After a transfer, the customer severs a soft liquid line with a hand tool that crimps and cuts in one stroke. This part sits on the line and must keep both cut ends sealed against 1 bar.

The line is TPE tubing, 6.4 mm outside and 3.2 mm bore. The tool's die takes a round part 7 mm in diameter, with a wall of 0.13 to 0.81 mm, and cuts it in the middle. The part is threaded on by hand from the tube's free end and must then stay where it is put until used.

It is irradiated, wiped with ethanol and handled in gloves, so it may have no burrs. 20,000 are needed a year.

The part must fold flat and stay flat, so it has to yield without cracking. Annealed 316 stainless does that and bears ethanol. At an edge folded to 1 mm inner radius, a 0.25 mm wall stretches by 0.125 / 1.125 = 11%, well within what the metal takes.

Drawn tube of 7 mm outside diameter fits the die. Its 6.5 mm bore slides over the tubing with 0.1 mm of play. It is sawn to length, tumbled to remove burrs and passivated.

At 20 mm long, each half keeps 10 mm to hold its tube end shut.

Loose, it would slide along the line. Once in place, the last millimetre at each end is pressed in by 0.15 mm all round. The bore there becomes 6.2 mm and grips the tube lightly, without narrowing its passage much.

CAD program (build123d, mm):

```python
"""Crimp sleeve."""

from build123d import *

SLEEVE_D = 7
SLEEVE_WALL = 0.25
SLEEVE_LENGTH = 20
CRIMP, CRIMP_LENGTH = 0.15, 1  # the sleeve slides on with a bore of 6.5; in place, both ends are lightly crimped onto the tube


def turned(points, axis=Axis.Z):
    """A solid of revolution from (radius, place along the axis) corners."""
    with BuildPart() as solid:
        with BuildSketch(Plane.XZ):
            Polygon(*[p if axis == Axis.Z else p[::-1] for p in points], align=None)
        revolve(axis=axis)
    return solid.part


end = SLEEVE_LENGTH / 2
half = [(SLEEVE_D / 2, end - 2 * CRIMP_LENGTH), (SLEEVE_D / 2 - CRIMP, end - CRIMP_LENGTH), (SLEEVE_D / 2 - CRIMP, end)]
outside = [(r, -z) for r, z in half[::-1]] + half

result = turned(outside + [(r - SLEEVE_WALL, z) for r, z in outside[::-1]])
```
